The upright frame of a gym machine's weight tower stands on a flat base tube, 572 mm long and 102 mm deep, whose top is 38 mm above the floor. Under its top hangs a pulley, centred 1,346 mm above the floor near the tower's middle; it needs 74 mm of room above its centre and pulls down with 1,400 N. A cross member 44 mm wide passes through the tower, centred 205 mm right of the middle. A short stub on its side ends in a flange 76 mm deep and 6.35 mm thick on the right leg's inner face, held by two M10 bolts, one above the other, 76 mm apart and centred 283 mm above the floor. The bolts run in welded sleeves of 15.9 mm diameter. The tower may be 1.6 m high at most, and 400 are needed a year.

One tube with two bends makes both legs and the top, with no mitre welds at the corners. I take mild steel, 34.9 x 88.9 mm with a 2.7 mm wall, and bend it the easy way over a mandrel at 115 mm radius, 3.3 times the tube's depth in the bend.

The 88.9 mm side gives the 76 mm flange a full seat and leaves a ledge for welds on the base. At 562 mm overall, the legs leave 5 mm at each end of the base for the same reason, and the right leg's inner face, at 246 mm, clears the cross member. A height of 1,455 mm puts the top's underside 74 mm above the pulley's centre.

Taken as a simple beam, the top carries 1,400 × 527 / 4 = 184 N·m. On about 7,500 mm³ that is 25 MPa. Two 16 mm holes through the right leg take the bolt sleeves. They are drilled in a jig after bending, well clear of the bends.

CAD program (CadQuery, mm):

```python
"""Hoop."""

import cadquery as cq

INCH = 25.4
FLAT_H = 1.5 * INCH
WALL, CORNER = 2.7, 4  # the tube's wall and its outer corner radius
CRUSH_HOLE = 16
TOWER_W, TOWER_H = 562, 1455
HOOP_W, HOOP_D, HOOP_R = 1.375 * INCH, 3.5 * INCH, 115
CROSS_Z = 280
LEG_PITCH = 76
STUB_Z = CROSS_Z + 3

x, top = (TOWER_W - HOOP_W) / 2, TOWER_H - HOOP_W / 2
inner = cq.Sketch().rect(HOOP_W - 2 * WALL, HOOP_D - 2 * WALL).vertices().fillet(CORNER - WALL)
section = cq.Sketch().rect(HOOP_W, HOOP_D).vertices().fillet(CORNER).reset().face(inner, mode="s")

leg = (
    cq.Workplane("XY", origin=(-x, 0, FLAT_H))
    .placeSketch(section)
    .extrude(top - HOOP_R - FLAT_H)
)
bend = (
    cq.Workplane("XY", origin=(-x, 0, top - HOOP_R))
    .placeSketch(section)
    .revolve(90, (HOOP_R, 0, 0), (HOOP_R, 1, 0))
)
crossbar = (
    cq.Workplane(cq.Plane(origin=(HOOP_R - x, 0, top), xDir=(0, 0, 1), normal=(1, 0, 0)))
    .placeSketch(section)
    .extrude(2 * (x - HOOP_R))
)
side = leg.union(bend)
hoop = side.union(crossbar).union(side.mirror("YZ"))

crush_holes = (
    cq.Workplane("YZ", origin=(x, 0, STUB_Z))
    .rarray(1, LEG_PITCH, 1, 2)
    .circle(CRUSH_HOLE / 2)
    .extrude(HOOP_W, both=True)
)

result = hoop.cut(crush_holes)
```
